Under the lid of a battery pack we need a part that takes heat from the circuit board and carries a hand's push of 100 N on the lid.

Origin: centre of the pack in plan, z = 0 at the top of two plastic rims. The rims run along x to ±40.8 and support anything from y = ±29.25 outward. Paper at y = ±34.25 and boards at x = ±43.8 bound the room. The thin lid lies on top.

Four transistors, 1.6 W together, sit at x = 22.8 to 33.8, y = -15 to -1.5, with their tops at z = -4.4 and a soft conducting pad above them. The board is live.

Keep clear of three things: a foam block of 22 x 22 mm round the leads, centred on (11, -10.5); a cable tie's head that rises to z = 1, at x = 0.5 to 5.1 and y = 1.4 to 7.6; and a plug with its wires beyond x = -26, within y = ±14. Quantity: 30,000 a year.

One plate can do both jobs. Aluminium spreads the heat and is stiff enough to bridge the rims. It measures 84.6 x 68 mm and rests 4.75 mm deep on each.

A 23 x 31 mm window clears the foam block and the tie's head together. A 17 x 30 mm notch clears the plug. That leaves 45 cm² to pass heat to the lid, and solid metal over the transistors.

The cut-outs set the thickness. The weakest strip, beside the window, is 19.8 mm wide. If it took all 100 N at mid-span, the stress at 2 mm thickness would be 100 x 58.5 / 4 / 13.2 = 111 MPa, against a yield near 190. At 1 mm it would be four times as much, and the plate would bend for good.

The plate is pierced and blanked in one stroke, with 1 mm corner radii, then tumbled. Black anodising helps it take up heat. It is no insulation to rely on: the film is about 0.01 mm thick, and a scratch or a worn edge bares the metal. What keeps the plate from the live board is the pad, a silicone that conducts heat but no current, and the air gap round it, so no bare wire end or solder peak may reach up to the plate.

CAD program (OpenSCAD, mm):

```openscad
// Heat spreader.

$fn = 96;

COLUMNS = 4;
PITCH = 20.2;
CELL_L = 65;
POCKET_D = 18.6;
HOLDER_WALL = 1.2;
LIP = 1.5;
HOLDER_W = (COLUMNS - 1) * PITCH + POCKET_D + 2 * HOLDER_WALL;
PAPER = 0.25;
PAD = 1;
SIDE_FOAM = 3;
LAMINATE = 0.5;
TAPE = 0.15;
INNER_FILM = 0.15;
OUTER_FILM = 0.2;
CORNER_R = 1;
EDGE_R = 2.5;
W = HOLDER_W + 2 * (SIDE_FOAM + LAMINATE + TAPE + INNER_FILM + OUTER_FILM);
D = CELL_L + 2 * (PAPER + LIP + PAPER + PAD + LAMINATE + TAPE + INNER_FILM + OUTER_FILM);
FLAT_W = W - 2 * EDGE_R;
FLAT_D = D - 2 * EDGE_R;
SPREADER_T = 2;
SPREADER_NOTCH = [17, 30];
SPREADER_WINDOW = [23, 31];
WINDOW_Y = -6.5;
TIE_AT = [11, 4.5];
EXIT_AT = [TIE_AT[0], -10.5];
eps = 0.01;

// rounds outer and inner corners alike
module round_corners(r) {
    offset(r = r) offset(r = -2 * r) offset(delta = r) children();
}

module outline() {
    difference() {
        square([FLAT_W, FLAT_D], center = true);
        // over the balance socket
        translate([-FLAT_W / 2 - eps, -SPREADER_NOTCH[1] / 2])
            square([SPREADER_NOTCH[0] + eps, SPREADER_NOTCH[1]]);
        // round the leads, their collar and their tie
        translate([EXIT_AT[0], WINDOW_Y])
            square(SPREADER_WINDOW, center = true);
    }
}

linear_extrude(height = SPREADER_T)
    round_corners(CORNER_R) outline();
```
